This part carries one side of a UPS cabinet and is fixed to a rack's front post; a sliding member continues to the rear post. Datum: x back from the post's rear face, y from its hole column toward the cabinet, z from mid-height.

- Post: M5 screws arrive at y 0, z ±6.35, ±22.23 and ±38.1; each needs a thread.
- Slider: 2 mm runners at y 7.6 to 9.6, edges at z ±39. Within z ±34 it steps out to y 12.5. Its nose travels from x 16 to 219; guide it and stop it at both ends.
- Clamps: M4 studs at z 0, 90 and 355 behind the nose; inner nuts bear at y 7, 20 mm wing nuts turn outside, on 8 mm toothed washers.
- Earth: the inner nuts and toothed washers bond the slider to this part, and the M5 threads bond this part to the post.
- Cabinet: underside at z −42, side at y 12.5 to 22.6, 466 N centred at x 200 to 300. Side push 250 N over an 813 mm span.
- Room: z ±44.45, x up to 608.
- Dry rooms, black, 20,000 a year.

The cabinet's underside is 2.45 mm above the lower limit, so the ledge, and with it the whole part, is 2 mm sheet. The ledge reaches y 39, which leaves 16 mm under a cabinet standing at y 22.6. It runs from x 10 to 440.

The web's inner face is at y 7, where the nuts bear. Open hems, 3.2 mm inside, give the runners 0.6 mm a side before coating. The lower hem starts at x 445, behind the ledge.

Two slots of 207 mm take 203 mm of travel plus the stud, and their ends are the stops.

With the slider's nose at x 219, a side push there would put about 690 MPa into a flat strip 87 mm high. The hems, the ledge and four outward beads 5 mm high stiffen it; the beads leave the wing nuts room to turn.

The material is S355, for the twist that the ledge puts into the flange's bend. At 20,000 a year it is made in a progressive die, tapped after bending and powder coated black. The M5 threads, and a strip 10 mm wide along each long slot on both faces, are masked and stay bare: the coat would clog the threads and break the earth path. Two short slots lie near the front.

The model, in FreeCAD:

```python
"""Front member. Origin: the post's face, the web's inner face, mid height. Here y runs away from the cabinet: the brief's y is 7 - y."""

import math

import FreeCAD as App
import Part
from FreeCAD import Vector

T = 2
BEND_R = 0.8 * T                   # inside, at every bend; a hem is twice this wide inside
CORNER_R = 1                       # least radius of a blanked corner
DEPTH_MIN, DEPTH_MAX = 610, 813    # 24 to 32 inches
U, U_HOLE_PITCH = 44.45, 15.875
RACK_HOLES = [side * U / 2 + step * U_HOLE_PITCH for side in (-1, 1) for step in (-1, 0, 1)]
RACK_THREAD = 5
HOLE_Y = 7                         # from the web's inner face; the flanges lie between the posts
FLANGE_W, FLANGE_H = 15, 87
EAR_Y, EAR_R, EAR_TIP_R = T + BEND_R, 4, 1.5
FRONT_L, FRONT_H = 595, 84         # over the hems
WEB_H = 74.5                       # where the web has a bare edge
HEM_START, HEM_DEPTH = 44, 8
LEDGE_START, LEDGE_END, LEDGE_W = 10, 440, 32
LEDGE_TOP = -42
LEDGE_CHAMFER, LEDGE_R = 7, 2
RELIEF_W, RELIEF_Z = 5, -36        # between the ledge and the lower hem
RELIEF_R = 2                       # at both ends of the ledge
SLOT_X, SLOT_Z, SLOT_L, SLOT_W = 53, 15, 55, 6.5
BEAD_X, BEAD_Z = (220, 450), 20    # beads, pressed outward, stiffen the web sideways; the rear pair bridges the relief
BEAD_L, BEAD_W, BEAD_R, BEAD_H = 190, 12, 4, 5    # their flat tops and their height
HEM_Z = FRONT_H / 2 - BEND_R - T   # where the hems leave the web
HEM_LEG = HEM_DEPTH - BEND_R - T
LEDGE_Z = LEDGE_TOP + BEND_R       # where the ledge leaves it
LOWER_HEM_START = LEDGE_END + RELIEF_W
HEMS = [(HEM_START, 1), (LOWER_HEM_START, -1)]
LEDGE = [(LEDGE_START, LEDGE_CHAMFER - LEDGE_W, LEDGE_R), (LEDGE_START + LEDGE_CHAMFER, -LEDGE_W, LEDGE_R), (LEDGE_END, -LEDGE_W, CORNER_R)]    # x, y, radius
BEADS = [(side * BEAD_Z, x) for x in BEAD_X for side in (-1, 1)]    # z, x
REAR_L = 594
FRONT_FLANGE = [(EAR_Y, FLANGE_H / 2, EAR_R), (FLANGE_W, FLANGE_H / 2, EAR_TIP_R)]    # the flat begins where the bend ends
LOCK_D = 4
LOCKS = [90, 355]                  # behind the rear member's nose, at mid height
LOCK_SLOT_W = 4.5                  # closer than the runners' play, so that the studs keep the runners' edges off the hems' curves
SHORT_SLOTS = [(SLOT_X, side * SLOT_Z, SLOT_L, SLOT_W) for side in (-1, 1)]
LONG_SLOTS = [((DEPTH_MIN + DEPTH_MAX) / 2 - REAR_L + x, 0, DEPTH_MAX - DEPTH_MIN + LOCK_D, LOCK_SLOT_W) for x in LOCKS]

XY = App.Rotation()
XZ = App.Rotation(Vector(1, 0, 0), 90)     # normal to -y
YZ = App.Rotation(Vector(1, 1, 1), 120)    # normal to +x


def outline(corners):
    """A flat outline from its corners as x, y, radius."""
    points = [Vector(x, y, 0) for x, y, _ in corners]
    turns = []
    for i, corner in enumerate(points):
        radius = corners[i][2]
        if not radius:
            turns.append((corner, None, corner))
            continue
        before = (points[i - 1] - corner).normalize()
        after = (points[(i + 1) % len(points)] - corner).normalize()
        half = before.getAngle(after) / 2
        reach = radius / math.tan(half)
        middle = corner + (before + after).normalize() * (radius / math.sin(half) - radius)
        turns.append((corner + before * reach, middle, corner + after * reach))

    edges = []
    for i, (start, middle, end) in enumerate(turns):
        edges.append(Part.LineSegment(turns[i - 1][2], start).toShape())
        if middle is not None:
            edges.append(Part.Arc(start, middle, end).toShape())
    return Part.Face(Part.Wire(edges))


def bend(centre, radius, start, angle):
    """The section of a bend, by its inside radius."""
    def at(r, part_way):
        a = math.radians(start + part_way * angle)
        return Vector(centre[0] + r * math.cos(a), centre[1] + r * math.sin(a), 0)

    outer = radius + T
    return Part.Face(Part.Wire([
        Part.Arc(at(radius, 0), at(radius, 0.5), at(radius, 1)).toShape(),
        Part.LineSegment(at(radius, 1), at(outer, 1)).toShape(),
        Part.Arc(at(outer, 1), at(outer, 0.5), at(outer, 0)).toShape(),
        Part.LineSegment(at(outer, 0), at(radius, 0)).toShape(),
    ]))


def extrude(face, length, plane, origin=Vector(0, 0, 0)):
    """A flat face, extruded along the normal of its plane."""
    shape = face.extrude(Vector(0, 0, length))
    shape.Placement = App.Placement(origin, plane)
    return shape


root, edge = T + BEND_R, WEB_H / 2

# Web
part = extrude(
    outline([(root, -edge, 0), (LEDGE_START, -edge, RELIEF_R), (LEDGE_START, LEDGE_Z, 0), (LEDGE_END, LEDGE_Z, 0),
             (LEDGE_END, RELIEF_Z, RELIEF_R), (LOWER_HEM_START, RELIEF_Z, RELIEF_R), (LOWER_HEM_START, -HEM_Z, 0), (FRONT_L, -HEM_Z, 0),
             (FRONT_L, HEM_Z, 0), (HEM_START, HEM_Z, 0), (HEM_START, edge, CORNER_R), (root, edge, 0)]),
    -T, XZ,
)
for x, z, length, width in SHORT_SLOTS + LONG_SLOTS:
    r = width / 2
    left, right = x - length / 2 + r, x + length / 2 - r
    slot = Part.Wire([
        Part.LineSegment(Vector(left, z - r, 0), Vector(right, z - r, 0)).toShape(),
        Part.Arc(Vector(right, z - r, 0), Vector(right + r, z, 0), Vector(right, z + r, 0)).toShape(),
        Part.LineSegment(Vector(right, z + r, 0), Vector(left, z + r, 0)).toShape(),
        Part.Arc(Vector(left, z + r, 0), Vector(left - r, z, 0), Vector(left, z - r, 0)).toShape(),
    ])
    part = part.cut(extrude(Part.Face(slot), -T, XZ))

# Beads
for z, x in BEADS:
    half_l, half_w = BEAD_L / 2 + BEAD_H, BEAD_W / 2 + BEAD_H
    bead = extrude(
        outline([(x + i * half_l, z + j * half_w, BEAD_R + BEAD_H) for i, j in ((-1, -1), (1, -1), (1, 1), (-1, 1))]),
        -(T + BEAD_H), XZ,
    )
    bead = bead.makeChamfer(BEAD_H, [e for e in bead.Edges if e.BoundBox.YMin > T])
    part = part.fuse(bead).cut(bead.translated(Vector(0, -T, 0)))

# Flange
part = part.fuse(extrude(bend((root, root), BEND_R, 180, 90), 2 * edge, XY, Vector(0, 0, -edge)))
flange = extrude(outline([(y, -z, r) for y, z, r in FRONT_FLANGE] + FRONT_FLANGE[::-1]), T, YZ)
for z in RACK_HOLES:
    flange = flange.cut(Part.makeCylinder(RACK_THREAD / 2, T, Vector(0, HOLE_Y, z), Vector(1, 0, 0)))
part = part.fuse(flange)

# Hems
for start, side in HEMS:
    top, tip = side * HEM_Z, side * (HEM_Z - HEM_LEG)
    part = part.fuse(extrude(bend((-BEND_R, top), BEND_R, 0, side * 180), FRONT_L - start, YZ, Vector(start, 0, 0)))
    part = part.fuse(extrude(
        outline([(start, top, 0), (start, tip, CORNER_R), (FRONT_L, tip, CORNER_R), (FRONT_L, top, 0)]),
        T, XZ, Vector(0, -2 * BEND_R, 0),
    ))

# Ledge
part = part.fuse(extrude(bend((-BEND_R, LEDGE_Z), BEND_R, 0, -90), LEDGE_END - LEDGE_START, YZ, Vector(LEDGE_START, 0, 0)))
part = part.fuse(extrude(
    outline([(LEDGE_START, -BEND_R, 0), *LEDGE, (LEDGE_END, -BEND_R, 0)]),
    -T, XY, Vector(0, 0, LEDGE_TOP),
))

result = part.removeSplitter()
Part.show(result)
```
